In a gait trainer's hip support, an upper shelf floats above a lower one on two 16 mm upright rods, each inside a coil spring of 50 mm outside diameter and 5 mm wire, 432 mm long when free. This part, one on each rod and ten a year, keeps the spring straight and stops the upper shelf, which rests 290 mm above the lower shelf's top face and may sink no further than 190 mm above it. The upper shelf has an 18 mm bush round the rod; if the patient sags, 1.5 kN may land on one sleeve, and the spring must slide over it quietly without grease.

Both jobs fit one plain tube. Its length is the stop height, 190 mm, so a square saw cut at each end brings it to size. The cuts alone don't finish it: at rest the spring's upper 100 mm stands above the sleeve, and as the shelf sinks its coils could catch and tick on a sharp top edge. So the outer edge of each end has a 2 mm chamfer, and the sleeve can go on either way up.

The spring is nearly ten times as long as its mean diameter and would buckle without a guide. Its inside is 40 mm wide. A 35 mm sleeve leaves 2.5 mm all round, enough for the coils to move and little enough to hold them upright. The 17 mm bore drops over the rod with 0.5 mm to spare on each side, so the sleeve needs no fixing.

Acetal slides on steel without grease and softens the knock when the shelf lands. The shelf bears on the ring between its 18 mm bush and the chamfer, about 500 mm². There 1.5 kN gives 3 MPa, far below what acetal stands.

CAD program (FreeCAD, mm):

```python
"""Float sleeve. Guides the spring and is the float's lower stop."""

import FreeCAD as App
import Part
from FreeCAD import Vector

FLOAT = 100
YOKE_Z = 850
SHELF_Z = 1170
SHELF = (240, 105, 30)
FLOAT_ROD_D = 16
FLOAT_SLEEVE_D = 35
FLOAT_SLEEVE_CHAMFER = 2  # lets the spring's coils pass the end without catching


def disc(d, limits):
    return Part.makeCylinder(d / 2, abs(limits[1] - limits[0]), Vector(0, 0, min(limits)))


def float_gap():
    return SHELF_Z - YOKE_Z - SHELF[2]


bore = FLOAT_ROD_D + 1
d = FLOAT_SLEEVE_D
length = float_gap() - FLOAT

ring = disc(d, (0, length))
circles = [e for e in ring.Edges if isinstance(e.Curve, Part.Circle)]
ring = ring.makeChamfer(FLOAT_SLEEVE_CHAMFER, circles)  # before the bore, so outer edges only
ring = ring.cut(disc(bore, (0, length)))

result = ring
Part.show(result)
```
